Behind a slewing column hangs a deck with a welding power source, a vacuum unit and two wire drums. Two of these beams carry it. They stick out level from a steel plate on the column's back, which is the datum, 127 mm to each side of its middle.

The furthest feet of the vacuum unit stand 1,189 mm out. The drums stand off to one side, on cross tubes that are welded to the beam's flank, and they twist it. On that side the worst moment at the datum is 7.3 kN m. The deck's floor lies on top of the beams, its underside 491 mm above the ground. A car turns beneath, and its top is at 277 mm. 24 a year.

The beam is a cantilever that is also twisted, so it should be a closed section. I take rectangular tube, 76.2 × 127 × 6.35 mm, on edge. Its section modulus, with the rounded corners, is 76,200 mm³, and 7.3 kN m gives 96 MPa at the root. S355 has more than three times that. A height of 114.3 mm would be strong enough too, at 112 MPa, but 3 × 4½ in is missing from the usual stock lists, which step from 3 × 4 to 3 × 5 in.

Between floor and car there is 214 mm. A 127 mm beam leaves about 87 mm of air over the car as the column turns. Its sides take the cross tubes with plain square cuts. These tubes are as high as the beam, so their top and bottom walls meet its rounded corners, and weld must fill the grooves there, flush on top for the floor.

The length is 1,214 mm, so that the beam ends 25 mm beyond the vacuum unit's last feet.

It is tube, sawn square at both ends, with no holes. One end is welded to the column's plate, and everything else is welded to its faces. I ask the designer of the cross tubes for the same 76.2 × 127 × 6.35 mm tube, and the designer of the column's plate to bring its lower edge down by 12.7 mm, to 364 mm above the ground. The plate then ends flush with the beam's outer side and underside, so no fillet weld fits on those two walls, and a plain square end would leave the weld no groove. So this end has a bevel, ground at 45° and 5 mm deep. The outer side is the left one on one beam and the right one on the other. The bevel therefore runs all round, and both beams are the same part. It is painted with the deck.

The part in CadQuery (millimetres):

```python
"""Deck beam. It lies along z, with its free end at 0 and the column's plate at 1214; y is up."""

import cadquery as cq

DECK_BEAM_W = 76.2
DECK_BEAM_H = 127
DECK_WALL = 6.35
DECK_R = 9.5
DECK_BEAM_L = 1214
DECK_BEVEL = 5  # at 45 degrees, for the weld to the column's plate

bore = (
    cq.Workplane("XY")
    .rect(DECK_BEAM_W - 2 * DECK_WALL, DECK_BEAM_H - 2 * DECK_WALL)
    .extrude(DECK_BEAM_L)
    .edges("|Z")
    .fillet(DECK_R - DECK_WALL)
)

beam = (
    cq.Workplane("XY")
    .rect(DECK_BEAM_W, DECK_BEAM_H)
    .extrude(DECK_BEAM_L)
    .edges("|Z")
    .fillet(DECK_R)
    # All round, so that the beam fits on either side of the column
    .faces(">Z")
    .edges()
    .chamfer(DECK_BEVEL)
    .cut(bore)
)

result = beam
```
